- Keeps a drive wheel from sliding off the outboard end of its axle sleeve, both in the robot and while the wheel set is carried about.
- All positions are measured inward from the outer frame rail's face.
- The sleeve's journal is 12.68 mm in diameter, aluminium, with a 0.5 mm chamfer. It ends 0.2 mm from the rail.
- The wheel's outer bearing ends at 8.6 mm. Its inner ring is 12.7 mm inside and 18 mm outside; the outer ring turns and must not be touched.
- The wheel needs 0.2 mm of end play.
- An axle bolt pulls the rail against the sleeve's end.
- Side thrust from the wheel: up to 300 N.
- We need six for the year.

This is a collar that must hold by itself on a plain journal, so I make it a press fit and need no screw or groove in the thin sleeve.

It is turned from 6061-T6 bar, drilled, then reamed to 12.65 mm, because the grip depends on the bore: 0.03 mm on the 12.68 mm journal. Even if the journal did not give at all, the hoop stress would be 69,000 × 0.03/12.65 = 164 MPa, below the 275 MPa yield.

The length is 8.2 mm. Pressed on flush with the sleeve's end, it leaves 0.2 mm before the bearing, which is the wheel's end play, and the rail bears on both parts together. Side thrust then goes from inner ring to collar to rail, and doesn't rely on the press fit.

The outside is 18 mm, the same as the inner ring, so it stays off the turning one. Its end face backs the inner ring out to 17 mm. Both outer edges have 0.5 mm chamfers.

The model, in OpenSCAD:

```openscad
// Outer axle spacer.
//
// Its bearing end lies at z = 0, and z runs outward to the rail. HALF_W, BAY_OUT and WHEEL_X are measured from the robot's middle.

$fn = 96;

TUBE = 25.4;
HALF_W = 330;
WHEEL_W = 36;
BAY_OUT = HALF_W - TUBE;
WHEEL_X = 260;  // the wheel's inner face
INNER_RING_D = 18;
AXLE_PLAY = 0.2;
COLLAR_BORE = 12.65;
JOURNAL_EDGE = 0.5;
COLLAR_L = BAY_OUT - WHEEL_X - WHEEL_W - 2 * AXLE_PLAY;
outside = INNER_RING_D;
bore = COLLAR_BORE;
length = COLLAR_L;
edge = JOURNAL_EDGE;

rotate_extrude()
    polygon([
        [bore / 2, 0],
        [outside / 2 - edge, 0],
        [outside / 2, edge],
        [outside / 2, length - edge],
        [outside / 2 - edge, length],
        [bore / 2, length]
    ]);
```
